- The fixed core of a drone's outer-rotor motor: it holds winding and bearings, and closes the controller housing below.
- Datum: the motor's axis; heights from the arm's axis.
- Housing: bore 69.6 mm at its rim, height 6, narrowing 2 degrees per side. Four posts end at height 1, with M3 screws from below at x, y = ±21. An O-ring of 1.5 mm section seals the bore.
- Winding: bore 28 mm, heights 12 to 27. Three sleeved pins pass down at radius 20.5, at 150, 180 and 210 degrees, in grommets for 6 mm holes.
- Two bearings 10 x 22 x 6 mm: the lower starts at height 1, the upper ends at 29. A wave spring, 1 mm high when loaded, presses the upper outer ring with 30 N.
- The spinning magnet ring starts at height 8.
- Load: 93 N upward through the lower bearing; 3 N m on the winding.
- Spray, up to 40 °C.
- 18,000 a year.

One piece should line up both bearings with the winding and lead heat away, so I die-cast it in A380 and turn every seat.

The thrust pushes the lower bearing up, so its seat opens downward and ends at a lip of 19 mm bore. That seat is 22.03 mm, for retaining compound. The upper one is 22.01 mm and stays greased, so its ring slides and the spring's 30 N reach the balls. It is 7 mm deep: 6 for the bearing and 1 for the spring.

Inside the winding the tube is 28 mm outside, which leaves 3 mm of wall round the upper bearing. A shoulder at height 12 carries the winding.

Below, a 2.5 mm web joins the tube to a 69 mm rim. The rim ends at height 6, which is 2 mm under the magnets, and takes the four M3 threads. Its O-ring groove is 67 mm at the root, so the ring is squeezed by about a fifth.

The model, in CadQuery:

```python
"""Stator carrier. The motor's lid and bearing tube; with stock, its casting."""

from math import cos, radians, sin
import cadquery as cq

BASE_TOP = 6
O_RING_ROOT = 67
O_RING_GROOVE_W = 2
O_RING_Z = 3.3
CARRIER_SCREWS = [(x, y) for x in (21, -21) for y in (21, -21)]
CARRIER_SCREW_D = 3  # a thread is plain, at its major diameter
CARRIER_D, CARRIER_Z, CARRIER_WEB, CARRIER_RIM_R, CARRIER_TOP = 69, 1, 2.5, 25, 29
BEARING_D = 22
BEARING_W = 6
BEARING_LIP_D = 19
STATOR_BORE = 28
STATOR_Z = 12
PHASE_R = 20.5
PHASE_ANGLES = (150, 180, 210)
PHASE_HOLE_D = 6
PRELOAD_H = 1  # the room of the bearings' wave spring
SEAT_PLAY, SLIDE_PLAY = 0.03, 0.01  # the lower outer ring is set in retaining compound; the upper one slides, greased, on the wave spring


def polar(r, angle):
    return r * cos(radians(angle)), r * sin(radians(angle))


def rectangle(x0, x1, y0, y1):
    return [(x0, y0), (x1, y0), (x1, y1), (x0, y1)]


def spun(profile):
    """Revolves (radius, height) corners about the Z axis."""
    return cq.Workplane("XZ").polyline(profile).close().revolve(360, (0, 0), (0, 1))


PHASE_HOLES = [polar(PHASE_R, angle) for angle in PHASE_ANGLES]
BEARING_SEAT_D, SLIDE_SEAT_D = BEARING_D + SEAT_PLAY, BEARING_D + SLIDE_PLAY

seat, lip, hub, low, top = BEARING_SEAT_D / 2, BEARING_LIP_D / 2, STATOR_BORE / 2, CARRIER_Z, CARRIER_TOP
lower, upper, web = CARRIER_Z + BEARING_W, CARRIER_TOP - BEARING_W - PRELOAD_H, CARRIER_Z + CARRIER_WEB
lead, slide = 0.4, SLIDE_SEAT_D / 2

carrier = spun([
    (seat + lead, low), (CARRIER_D / 2, low), (CARRIER_D / 2, BASE_TOP), (CARRIER_RIM_R + 0.5, BASE_TOP), (CARRIER_RIM_R, web),
    (hub + 2, web), (hub + 1.7, STATOR_Z), (hub, STATOR_Z), (hub, top - lead - 0.1), (hub - lead - 0.1, top),
    (slide + lead, top), (slide, top - lead - 0.1), (slide, upper), (lip, upper), (lip - 0.3, (upper + lower) / 2), (lip, lower),
    (seat, lower), (seat, low + lead + 0.1)])
carrier = carrier.cut(spun(rectangle(O_RING_ROOT / 2, CARRIER_D / 2, O_RING_Z - O_RING_GROOVE_W / 2, O_RING_Z + O_RING_GROOVE_W / 2)))

screw_holes = cq.Workplane("XY").pushPoints(CARRIER_SCREWS).circle(CARRIER_SCREW_D / 2).extrude(BASE_TOP + 1)
phase_holes = cq.Workplane("XY").pushPoints(PHASE_HOLES).circle(PHASE_HOLE_D / 2).extrude(web + 0.5)

result = carrier.cut(screw_holes).cut(phase_holes)
```
